This bracket carries a picker's whole beam on its swing shaft. Measure from the shaft's axis and the face of its collar, with the beam leading away from the collar.

- Shaft: 35 across, 52 long beyond the collar. Its key is 10 wide and 36 long, centred 26 from the collar, and stands 3 mm proud. It lies level with the axis, on the right as one looks from the collar along the beam (+Y in the program).
- Two guide rods: 20 across, level with the axis, 85 to either side. They start 20 from the collar and have M10 threads in their ends.
- Two side covers, 50 high, with inner faces 246 apart. Each has four M5 screws, 8 and 33 from the collar, 17 above and below the axis.

The column's wall lies only 9 mm behind the collar's face, and the rods' ends swing past it. Torque peaks at 84 N m; when a stuck sprue is pulled, one rod adds up to 95 N m of bending. The beam must come off for repair. Make 600 a year.

A hub, two rod bosses and two end lugs on one plate would waste most of a milled block, and 600 a year justifies a pattern. So it is a sand casting in A356, with 1.5° of draft.

The hub is 54 long, bored 35 with a keyway. At 84 N m the key presses with 84 / 0.0175 = 4.8 kN on 26 × 3 mm, about 62 MPa. A 2 mm slit runs down from the bore, and an M10 screw 38 below the axis closes it, which takes out the play and lets the beam come off.

Each rod sits 22 deep in a boss about 40 across. The 95 N m give 6 × 95,000 / (20 × 22²) = 59 MPa at the socket's edge. An M10 screw draws the rod in. Its head is sunk 10.3, because a proud head of 10 would scrape the column; 9.7 of metal remains under it.

CAD program (FreeCAD, mm):

```python
"""Root bracket. Origin on the swing axis, in the face that bears on the shaft's collar."""

import math
import FreeCAD as App
import Part
from FreeCAD import Vector

SHAFT_D = 35
ROOT_KEY = (10, 8, 36, 5)
ROOT_HUB = 54
ROOT_LENGTH = 42
ROOT_SOCKET = 22
ROOT_SCREW = (-28, -38)
BEAM_Y, ROD_Y, ROD_D = 123, 85, 20  # half widths inside the covers and between the rods' axes
ROD_SINK = 10.3
COVER_H = 50
COVER_SCREW_Z = 17
ROOT_COVER_SCREWS = (-8, -33)
SLIT = 2
PITCH = {3: 0.5, 4: 0.7, 5: 0.8, 6: 1, 8: 1.25, 10: 1.5, 12: 1.75}
CLEAR = {3: 3.4, 4: 4.5, 5: 5.5, 6: 6.6, 8: 9, 10: 11}
SINK = {3: 6.5, 4: 8, 5: 10, 6: 11, 8: 15, 10: 17.5}
X = Vector(1, 0, 0)
Y = Vector(0, 1, 0)


def block(x, y, z):
    """A box between three pairs of coordinates."""
    return Part.makeBox(*(abs(b - a) for a, b in (x, y, z)), Vector(min(x), min(y), min(z)))


def holes(points, out, d, depth):
    """Holes in the face that looks along out."""
    return [Part.makeCylinder(d / 2, depth, Vector(*p), -out) for p in points]


def tapped(points, out, size, depth):
    """Blind threads, with the tap drill three pitches deeper."""
    return holes(points, out, size, depth) + holes(
        points, out, round(size - PITCH[size], 1), depth + 3 * PITCH[size])


def counterbored(points, out, size, sink, depth):
    return holes(points, out, SINK[size], sink) + holes(points, out, CLEAR[size], depth)


def lead_in(points, out, d, size=0.5):
    return [Part.makeCone(d / 2 + size, d / 2, size, Vector(*p), -out) for p in points]


def seat(points, out, d, depth):
    """A bored seat with its lead-in."""
    return holes(points, out, d, depth) + lead_in(points, out, d)


def outline(arcs):
    """A closed wire of arcs (centre, radius, first and last angle), joined by lines."""
    runs = []
    for u, v, r, first, last in arcs:
        angles = [math.radians(a) for a in (first, (first + last) / 2, last)]
        runs.append([Vector(u + r * math.cos(a), v + r * math.sin(a), 0) for a in angles])
    edges = []
    for run, following in zip(runs, runs[1:] + runs[:1]):
        edges.append(Part.Arc(*run).toShape())
        if run[2].distanceToPoint(following[0]) > 1e-6:
            edges.append(Part.LineSegment(run[2], following[0]).toShape())
    return Part.Wire(edges)


def rounded(width, height, radius):
    u, v = width / 2 - radius, height / 2 - radius
    return outline([(u, v, radius, 0, 90), (-u, v, radius, 90, 180),
                    (-u, -v, radius, 180, 270), (u, -v, radius, 270, 360)])


def drafted(profile, length, taper=1.5):
    """A profile drawn in y and z, carried from x = 1.5 towards -x and narrowing."""
    inset = length * math.tan(math.radians(taper))
    far = profile.makeOffset2D(-inset, 2).Wires[0].translated(Vector(0, 0, -length))
    solid = Part.makeLoft([profile, far], True, True)
    solid.Placement = App.Placement(Vector(1.5, 0, 0), App.Rotation(Vector(1, 1, 1), 120))
    return solid


def on_x(x, points):
    return [(x, y, z) for y, z in points]


def keyway_reach(d, key):
    return d / 2 - key[3] + key[1] + 0.3


ROD_POINTS = [(-ROD_Y, 0), (ROD_Y, 0)]


def root_casting():
    edge, high = BEAM_Y + 3, COVER_H / 2 - 0.5
    root = drafted(rounded(2 * edge - 8, 2 * high - 4, 3), 21.5)

    # rod boss, neck and end plate, with 3 mm fillets in the corners of the neck
    reach = math.sqrt((20 + 3) ** 2 - (12 + 3) ** 2)
    a = math.degrees(math.atan2(12 + 3, reach))
    end = drafted(outline([
        (edge - 3, high - 3, 3, 0, 90),
        (edge - 15, high - 3, 3, 90, 180),
        (edge - 21, 15, 3, 0, -90),
        (ROD_Y + reach, 15, 3, -90, a - 180),
        (ROD_Y, 0, 20, a, 360 - a),
        (ROD_Y + reach, -15, 3, 180 - a, 90),
        (edge - 21, -15, 3, 90, 0),
        (edge - 15, 3 - high, 3, 180, 270),
        (edge - 3, 3 - high, 3, 270, 360),
    ]), ROOT_LENGTH + 1.5)
    root = root.fuse([end, end.rotated(Vector(0, 0, 0), X, 180)]).removeSplitter()

    # round hub on a 54 mm wide foot
    b = math.degrees(math.acos(27 / 35))
    hub = drafted(outline([
        (0, 0, 35, -b, 180 + b),
        (-18, -46, 9, 180, 270),
        (18, -46, 9, 270, 360),
    ]), ROOT_HUB + 1.5)
    root = root.fuse(hub).removeSplitter()

    return root.makeFillet(2.5, [e for e in root.Edges if abs(e.CenterOfMass.x + 20) < 0.01
                                 and abs(e.CenterOfMass.z) < high - 4])


x, z = ROOT_SCREW
cutters = [block((0, 5), (-150, 150), (-70, 50))]
for side in (-1, 1):
    cutters.append(block((-60, 5), (side * BEAM_Y, side * 150), (-50, 50)))
    cutters += tapped([(dx, side * BEAM_Y, dz) for dx in ROOT_COVER_SCREWS
                       for dz in (-COVER_SCREW_Z, COVER_SCREW_Z)], Y * side, 5, 9)
cutters += seat([(0, 0, 0)], X, SHAFT_D, ROOT_HUB)
cutters.append(block((-ROOT_HUB, 0), (0, keyway_reach(SHAFT_D, ROOT_KEY)), (-ROOT_KEY[0] / 2, ROOT_KEY[0] / 2)))
cutters += seat(on_x(-ROOT_LENGTH, ROD_POINTS), -X, ROD_D, ROOT_SOCKET)
cutters += counterbored(on_x(0, ROD_POINTS), X, 10, ROD_SINK, ROOT_LENGTH)
cutters += holes([(x, -30, z)], -Y, SINK[10], 10)
cutters += holes([(x, -30, z)], -Y, CLEAR[10], 30)
cutters += holes([(x, 0, z)], -Y, 10, 30)
cutters.append(block((-ROOT_HUB, 0), (-SLIT / 2, SLIT / 2), (-60, 0)))

root = root_casting()
for cutter in cutters:
    root = root.cut(cutter)

result = root.removeSplitter()
Part.show(result)
```
